- Two hardened rollers press on this piece as a clamp's toggle locks; it spreads their load into an aluminium housing.
- Datum: y = 0 is the face they touch, x = 0 their axis when closed, z = 0 the joint between the two housing halves.
- Rollers: 21.9 mm in diameter, 9.5 mm of bearing width each, between 4.75 and 14.85 mm either side of z = 0.
- They arrive from +x and need support over the last 10 mm.
- Load: 7.9 kN on each, at rest at x = 0.
- The seat is milled into both halves from the joint, 15 mm deep in each. It may be up to 6 mm deep in y, as a dowel hole begins at y = 7, and 30 mm long in x.
- The piece must not drop into the track when the rollers leave it.
- 1,500 a year.

Line contact decides the material. 7.9 kN on 9.5 mm of a 21.9 mm roller gives about 1,670 MPa, so the face must be fully hard. O1 tool steel is milled from ground flat stock, hardened to 60 HRC, then ground on face and back.

The section is a T. Its face is 18 mm long. With its middle set at x = 2.5, it covers the last 10 mm of travel with some to spare on both sides. The back is 24 mm long, and its 3 mm shoulders, 1.5 mm below the face, hook behind the housing. The plate drops in from the joint and is trapped when the halves close, so it needs no screws, whose holes would interrupt the face.

The back spreads the load over 24 x 29.8 mm, which puts 22 MPa on the aluminium on average. The 29.8 mm width leaves 0.1 mm at each end of the seat. The inner corners have a 0.5 mm radius against hardening cracks.

The part in OpenSCAD (millimetres):

```openscad
// Support plate. The rollers bear on its face, y = 0.
//
// Here x = 0 is the plate's middle, which lies at x = 2.5 from the closed rollers' axis.

$fn = 96;

TRACK_Z = 15;
PLATE_FACE_L = 18;
PLATE_L = 24;
PLATE_T = 6;
PLATE_STEP = 1.5;
PLATE_W = 2 * TRACK_Z - 0.2;
PLATE_ROOT_R = 0.5;

module profile() {
    right = [
        [PLATE_FACE_L / 2, 0],
        [PLATE_FACE_L / 2, PLATE_STEP],
        [PLATE_L / 2, PLATE_STEP],
        [PLATE_L / 2, PLATE_T]
    ];
    left = [for (i = [len(right) - 1 : -1 : 0]) [-right[i][0], right[i][1]]];

    // Only the inner corners, at the roots of the steps, are rounded.
    offset(r = -PLATE_ROOT_R)
        offset(delta = PLATE_ROOT_R)
            polygon(concat(right, left));
}

linear_extrude(height = PLATE_W, center = true)
    profile();
```
